Behind a pool robot's rear panel is a shallow dry room for electronics. This lid closes it for good.

Datum: the plane of the room's open rim, z into the room.

- The rim's outer corners lie at (±104, -22), (±104, -1) and (±79, 28) mm with 6 mm radii, less 0.2 mm all round. The wall is 1.8 mm thick at the rim and thickens inward by 0.5° on each face.
- The joint is filled with resin and then tested for leaks.
- A cable gland M12 passes at (-92, -9). Its locknut lies inside and is 17 mm across flats and 4 mm thick; the thread is 8 mm long.
- At 5 m depth the water presses on the outside with 49 kPa.
- The room's wall is ASA.
- Chlorinated water, 6 to 40 °C.
- Quantity: 60,000 a year.

A flat glued face would give the resin one short path. Here the rim dips into a groove 3 mm deep and 2.2 mm wide, so resin stands on both sides of the wall. The groove lies between an outer lip 1.2 mm thick and an inner one of 1.3 mm. ASA matches the wall, so both swell and bond alike. A plain two-plate mould makes it.

The plate is 2.5 mm thick. Water presses it onto the rim, which helps the joint, but also bends it across the 48 mm span. Four ribs, 2.5 mm high and up to 35 mm apart, stiffen it by about half. One rib with its strip of plate carries 1.7 N/mm, so 1.7 × 48² / 8 = 490 N mm, or about 26 MPa at its tip.

The gland's hole is 12.2 mm. Round it the inner lip is cut back to 19.8 mm for the corners of the nut. A full circle would cut right through the lip at the near end wall: it reaches 9.9 mm from the hole's centre, and the lip's groove face lies at 9.76 mm. That would leave a gap about 3.3 mm wide, through which resin would run out of the groove into the room. So the cut ends on that side in a flat 8.7 mm from the centre, which keeps 1.06 mm of lip. The nut then sits with one of its flats along it, 0.2 mm clear. The lip must not keep the nut from turning: 1 N m puts about 200 N on it at a corner, 4.9 mm off the middle. Halfway up the lip, and shared by 10 mm of it, that is still 200 × 1.5 × 6 / (10 × 1.06²), or about 160 MPa at its foot, and ASA breaks far below that. So a jig that holds the cover also grips the nut, by the 1 mm that stands above the 3 mm lip, while the gland is turned from outside.

The part in CadQuery (millimetres):

```python
"""Pod cover. The wall of the dry room dips into its groove, which is filled with resin; the room is then tried for leaks through the gland. z = 0 is its inner face."""

import math
import cadquery as cq

COVER_WALL = 2.5
POD, POD_DEPTH = [(104, -22), (104, -1), (79, 28), (-79, 28), (-104, -1), (-104, -22)], 28  # dry room behind the panel
POD_RADIUS = 6
POD_WALL = 2.3
GLUE_LINE = 0.15
POD_GLAND = (-92, -9)
NUT_FLAT = 8.7  # from the gland's centre to the flat that keeps the inner lip whole at the end wall


def tan(degrees):
    return math.tan(math.radians(degrees))


def outline(at, inset):
    """The pod's outline with its round corners at height at, drawn in by inset."""
    return (
        cq.Workplane("XY", origin=(0, 0, at))
        .polyline(POD)
        .close()
        .offset2D(-POD_RADIUS, "intersection")
        .offset2D(POD_RADIUS - inset, "arc")
    )


outer, inner = (POD_DEPTH - 5) * tan(0.5) - GLUE_LINE, POD_WALL - (POD_DEPTH - 4) * tan(0.5) + GLUE_LINE

# plate with a drafted rim
rim = outline(3, outer - 1.2).val()
back = outline(-COVER_WALL, outer - 1.2 + (3 + COVER_WALL) * tan(0.5)).val()
cover = cq.Workplane(obj=cq.Solid.makeLoft([rim, back], True))
cover = cover.cut(outline(0, outer).extrude(4))

# inner lip of the groove
lip = outline(-1, inner).extrude(4).cut(outline(-2, inner + 1.3).extrude(6))
cover = cover.union(lip)

# ribs from lip to lip
y0, y1 = POD[0][1] + 3, POD[2][1] - 3
ribs = (
    cq.Workplane("XY", origin=(0, (y0 + y1) / 2, -1))
    .pushPoints([(x, 0) for x in (-60, -25, 10, 45)])
    .rect(1.4, y1 - y0)
    .extrude(3.5)
)
cover = cover.union(ribs)

# gland hole and room for its nut
nut_room = (
    cq.Workplane("XY", origin=(*POD_GLAND, 0))
    .circle(19.8 / 2)
    .extrude(5)
    .cut(
        cq.Workplane("XY", origin=(POD_GLAND[0] - 12, POD_GLAND[1] - 12, -1))
        .box(12 - NUT_FLAT, 24, 7, centered=False)
    )
)
gland_hole = cq.Workplane("XY", origin=(*POD_GLAND, -5)).circle(12.2 / 2).extrude(10)
cover = cover.cut(nut_room).cut(gland_hole)

result = cover
```
